- A soft bearing between the two halves of a skateboard truck; it locates the steering pivot and quiets it.
- Datum: the mouth of the metal socket, on its axis.
- Socket: 16 mm across, 8.5 mm deep, then a 118° drill point. The cup must stay in when the pivot is drawn out.
- Pivot: 12 mm across with a hemispherical end, 10 mm deep from the mouth, powder coated.
- The pivot turns 36.5° each way about the axis. For service it tips out by about 40°.
- Load with a rider on one truck: 766 N along the axis and 321 N across it; three times as much in a landing.
- Grit, rain and 40 °C.
- 20,000 a year, pushed in by hand.

The pivot turns slowly under load in dirt, with nobody to grease it. Injection-moulded TPU takes that, and gives enough for the pivot to tip out.

The outside copies the drilled socket, point included, so the load along the axis passes into the socket's end and does not hang on a rim. The body is 16.08 mm, lightly tight. Six small ribs reach 16.6 mm and crush as the cup goes in, so it stays put at any tolerance of socket or moulding. They stop 1.5 mm before the body's straight part ends, which lets the cup start by hand.

Inside, a 12.1 mm bore ends in a matching hemisphere; the pivot's coating takes up the play. About 2 mm of wall remains at the side and 3.3 mm under the tip. Standing, the pressure along the axis is 766 N / 113 mm² = 7 MPa.

The model, in OpenSCAD:

```openscad
// Pivot cup.

$fn = 96;

pivot_d = 12;
pivot_depth = 10;  // short, so that the pivot tips out of the cup for service
socket_d = 16;
socket_depth = 8.5;
drill_point = 118;  // the pivot cup's drilled socket
cup_play = 0.1;  // the pivot's powder coat takes up the play
cup_grip = 0.08;  // tight in the socket
cup_ribs = 6;
cup_rib_d = 1.5;
cup_rib_grip = 0.6;  // crush ribs keep it tight at any tolerance
eps = 0.01;

// What fills the drilled socket, from its mouth at z = 0.
module socket_plug(d) {
    rotate_extrude()
        polygon([
            [0, 0],
            [d / 2, 0],
            [d / 2, socket_depth],
            [0, socket_depth + socket_d / 2 / tan(drill_point / 2)]
        ]);
}

module ribs() {
    for (i = [0 : cup_ribs - 1])
        rotate(30 + i * 360 / cup_ribs)
            translate([(socket_d + cup_rib_grip - cup_rib_d) / 2, 0, 0])
                cylinder(d = cup_rib_d, h = socket_depth - cup_rib_d);
}

// Straight bore with a ball end.
module bore() {
    r = (pivot_d + cup_play) / 2;
    ball_z = pivot_depth - pivot_d / 2;

    rotate_extrude() {
        translate([0, -eps])
            square([r, ball_z + eps]);
        translate([0, ball_z])
            intersection() {
                circle(r);
                square(r);
            }
    }
}

difference() {
    union() {
        socket_plug(socket_d + cup_grip);
        ribs();
    }
    bore();
}
```
